Inside the hollow cradle of a welding positioner, the front plate carries the table's bearing. Tie that plate to the box around it at four places, at 55° to the horizontal in each quarter.

At each place there is a sleeve of 196 mm outside radius and a flat wall square to the radius, its inner face 330.7 mm from the axis. Front and back plates are 94 mm apart inside. Weld seams run along the two inner corners at the front plate, with legs up to about 8 mm; the back plate's seams are laid from outside. The back plate goes on last, when nobody can reach in to weld.

With 600 kg on the upright table the bearing tips the front plate with 2.0 kN m. Shared by four, that is 2.3 kN at each place, along the table's axis. Quantity: 400 a year.

A plain web standing on edge does this: 94 mm deep and 133.2 mm long, which is 1.5 mm less than the way from sleeve to wall. It is welded to front plate, sleeve and wall before the box is closed; the back plate only lies against it.

Strength hardly matters. 2.3 kN on a section of 94 × 8 mm is 3 MPa in shear. The web is there for stiffness, and 8 mm is more than the load asks.

All four corners are cut off by 10 mm at 45°. The seams that join sleeve and wall to the front plate run through two of them, and a square corner would ride on them and hold the rib off its seat. With all four cut alike it can't be put in the wrong way round.

It is laser-cut from S235 plate. The gap it drops into is 134.7 mm, but a rolled sleeve and a bent wall can each stand half a millimetre too close, and a rib of the full length would then be 1 mm too long. So it is 1.5 mm shorter than the gap, 133.2 mm. That leaves 0.5 mm at the tightest and, if they stand as much too far apart, 2.5 mm; with the rib set midway that is 1.25 mm at each end, which the seams there bridge.

The model, in build123d:

```python
"""Cradle rib."""

from math import cos, radians, sin
from build123d import *

CRADLE_HALF = 395
CRADLE_KNEE = 132
CRADLE_SLOPE = 35
CRADLE_FRONT, CRADLE_BACK, CRADLE_BORE = 58, -54, 384
FRONT_T = 12
BACK_T = 6
WALL_T = 4
RIB_T = 8
RIB_PLAY = 1.5  # in length: sleeve and wall can each stand 0.5 mm too close
CRADLE_DEPTH = CRADLE_FRONT - FRONT_T - CRADLE_BACK - BACK_T
WALL_AT = CRADLE_HALF * sin(radians(CRADLE_SLOPE)) + CRADLE_KNEE * cos(radians(CRADLE_SLOPE))
RIB_LEN = WALL_AT - 2 * WALL_T - CRADLE_BORE / 2 - RIB_PLAY
CORNER = (Align.MIN, Align.MIN)

with BuildPart() as rib:
    with BuildSketch() as shape:
        Rectangle(RIB_LEN, CRADLE_DEPTH, align=CORNER)
        chamfer(shape.vertices(), 10)  # clears the seams in the corners
    extrude(amount=RIB_T)

result = rib.part
```
